A centrifuge rotor is held down on its spindle by this screw, which stays in the rotor when the rotor is lifted off. Take the top of the disc spring under it as zero. The spring is 20 mm across with a 10.2 mm bore and is flat at 1,950 N, reached at about 4 N m; a careless user may apply 10 N m. Below it is an 11 mm hole, and the spindle's M10 x 1.5 thread starts 5 mm down; at least 8 mm of it should engage. Above zero the screw stands in a 22 mm bore. A circlip 12.75 mm up narrows this to 18 mm, and its lugs to 14.2 mm. Under the clip the screw must be able to rise clear of the spindle. A 6 mm hex key comes from above. Yearly need: 1,000, in a wet place steamed at 121 °C.

A stock M10 cap screw takes an 8 mm key and has no flange for the clip to catch, so this one is turned from 304 bar, broached and passivated. At 10 N m it pulls about 10,000 / (0.2 x 10) = 5 kN, or 86 MPa on the thread's 58 mm², which 304 bears.

The shank is 14 mm long: 5 mm to reach the spindle and 9 mm in it, six turns. The 21 mm collar covers the spring and can't pass the clip. At 3 mm thick it leaves 9.75 mm of lift, so the tip comes 0.75 mm clear of the spindle.

The socket sits in a 12 mm head above the collar, narrow enough to pass between the clip's lugs. That keeps the 5 mm deep hexagon out of the loaded shank. A drilled pilot runs 1 mm deeper, as room for the broach's chips.

The part in OpenSCAD (millimetres):

```openscad
// Fixing screw.

$fn = 96;

BREAK = 0.5;
FIT_PLAY = 0.2;
SCREW_D = 10;
SCREW_L = 14;
SCREW_LEAD = 1;
COLLAR_D = 21;
COLLAR_T = 3;
HEAD_D = 12;
HEAD_TOP = 10;
KEY = 6;
SOCKET_DEPTH = 5;
PILOT_DEPTH = 6;
POINT_ANGLE = 140;
EPS = 0.01;

// quarter arc about (r, z), counterclockwise from angle start
function arc(r, z, radius, start) =
    [for (i = [0:12]) let (a = start + i * 90 / 12) [r + radius * cos(a), z + radius * sin(a)]];

SCREW = concat(
    [[0, -SCREW_L], [SCREW_D / 2 - SCREW_LEAD, -SCREW_L], [SCREW_D / 2, SCREW_LEAD - SCREW_L], [SCREW_D / 2, 0]],  // shank
    arc(COLLAR_D / 2 - BREAK, BREAK, BREAK, -90),  // collar and head
    [[COLLAR_D / 2, COLLAR_T], [HEAD_D / 2, COLLAR_T]],
    arc(HEAD_D / 2 - BREAK, HEAD_TOP - BREAK, BREAK, 0),
    [[0, HEAD_TOP]]
);

pilot_z = HEAD_TOP - PILOT_DEPTH;
point_z = pilot_z - KEY / 2 / tan(POINT_ANGLE / 2);

module pilot() {
    rotate_extrude()
        polygon([[0, point_z], [KEY / 2, pilot_z], [KEY / 2, HEAD_TOP + EPS], [0, HEAD_TOP + EPS]]);
}

module socket() {
    translate([0, 0, HEAD_TOP - SOCKET_DEPTH])
        cylinder(r = (KEY + FIT_PLAY / 2) / 2 / cos(30), h = SOCKET_DEPTH + EPS, $fn = 6);
}

module screw() {
    difference() {
        rotate_extrude() polygon(SCREW);
        pilot();
        socket();
    }
}

screw();
```
